A headlight on an underwater drone needs a dry case for its LED at 100 m, where the sea presses with 1.0 MPa. Distances run back from the lamp's front face.

- A collar grips the case on a 36 mm diameter, from 29 to 41 mm back.
- A bezel with an M30 × 1 thread screws in from the front; its flange takes the first 3 mm.
- The glass, 26 mm across and 5 mm thick with 0.5 mm chamfers, lies from 12 to 17 mm back, with an O-ring of 25.5 × 1.5 mm round it.
- The LED module is 20 mm across, gives off up to 9 W and sits 24 mm back.
- The cable, 4 mm thick, enters behind through an M10 × 1 gland with a 10 mm stem and a face seal.
- Salt water all round. 120 a year.

Nine watts must reach the water through the wall, so the case is aluminium, and the LED sits directly on a solid floor. All features are round about one axis; I turn it from both ends and hard anodise it.

The glass rests on a ledge and, less its chamfer, touches it from 21 to 25 mm diameter. At depth 531 N press it down, 3.7 MPa on the ledge. The seal groove is 28.4 mm across, which squeezes the 1.5 mm ring by 20%.

Four outside grooves, 2 mm wide and 1 mm deep, add cooling surface. They stay ahead of the collar's place, where the 36 mm surface is plain. At the seal groove, the thinnest place that holds pressure, the wall is 2.8 mm; hoop stress there is about 6 MPa.

The gland's thread is 12 mm deep for its 10 mm stem, and a 5 mm bore leads the cable on to the LED. The rear face is flat for the gland's seal.

The model, in FreeCAD:

```python
"""Light body. z = 0 is the lamp's front face and z runs forward, so distances back are negative."""

import FreeCAD as App
import Part
from FreeCAD import Vector

LIGHT_D = 36
LIGHT_L = 44
LIGHT_THREAD = 30
LIGHT_GLASS = (26, 5)
GLASS_Z, LED_Z, LIGHT_SEAL_Z = -12, -24, -14.5
LIGHT_FINS = (-8, -13, -18, -23)
LIGHT_BODY = [(LIGHT_THREAD / 2, -3), (LIGHT_D / 2, -3), *[p for z in LIGHT_FINS for p in ((LIGHT_D / 2, z), (LIGHT_D / 2 - 1, z), (LIGHT_D / 2 - 1, z - 2), (LIGHT_D / 2, z - 2))],
              (LIGHT_D / 2, 1 - LIGHT_L), (LIGHT_D / 2 - 1, -LIGHT_L), (5, -LIGHT_L), (5, 12 - LIGHT_L), (4.5, 12 - LIGHT_L), (4.5, 14 - LIGHT_L), (2.5, 15.2 - LIGHT_L),
              (2.5, LED_Z), (10.5, LED_Z), (10.5, GLASS_Z - LIGHT_GLASS[1]), (13.1, GLASS_Z - LIGHT_GLASS[1]), (13.1, LIGHT_SEAL_Z - 1), (14.2, LIGHT_SEAL_Z - 1),
              (14.2, LIGHT_SEAL_Z + 1), (13.1, LIGHT_SEAL_Z + 1), (13.1, GLASS_Z), (15.2, GLASS_Z), (15.2, GLASS_Z + 2), (LIGHT_THREAD / 2, GLASS_Z + 2)]

profile = [Vector(r, 0, z) for r, z in LIGHT_BODY]
face = Part.Face(Part.makePolygon(profile + profile[:1]))

result = face.revolve(Vector(0, 0, 0), Vector(0, 0, 1), 360)
Part.show(result)
```
